On the winding arbor of a small clockwork motor, a 0.25 mm ratchet washer must stay pressed against a shoulder while its spring fingers push it away with a few newtons. The arbor beyond the washer is a 3.4 mm square with rounded corners, 4.19 mm across them. It runs 5.95 mm from the washer's free face to the step where the bearing journal begins; the frame plate is 0.15 mm past that step. The part fills this stretch, turns with the arbor and must not creep. Gear teeth pass 6.3 mm from the axis. 20,000 a year, in a lightly oiled motor.

All that is asked is a distance piece that grips. A length of brass tube does it, sawn to 5.95 mm and tumbled to take off the burrs.

The tube is 5 mm outside with a 0.45 mm wall, so its bore is 4.1 mm. The square measures 4.19 across its corners. Pressed on, the tube is stretched by 0.09 mm and grips on four lines. Brass gives way there without splitting, and the arbor needs no groove, clip or thread.

Its end bears on the washer just outside the square. At 2.5 mm radius it stays 3.8 mm clear of the passing teeth. The other end finishes level with the journal's step, so the arbor keeps its 0.15 mm to the plate.

The model, in OpenSCAD:

```openscad
// Sleeve.

$fn = 96;

MAIN_X = -0.5;
END_PLAY = 0.15;
PLATE_X = 7;
MAIN_PLAY = 0.15;  // end play of the main gear on its seat, between the drum and the click washer
SLEEVE_D = 5;
SLEEVE_WALL = 0.45;  // tight on the corners of the square, behind the click washer
CLICK_T = 0.25;
SHOULDER_X = PLATE_X - END_PLAY;  // the shafts' shoulders
SEAT_X = MAIN_X - MAIN_PLAY;
CLICK_X = SEAT_X - CLICK_T;
outside = SLEEVE_D;
bore = SLEEVE_D - 2 * SLEEVE_WALL;
t = SHOULDER_X + CLICK_X;

linear_extrude(height = t)
    difference() {
        circle(d = outside);
        circle(d = bore);
    }
```
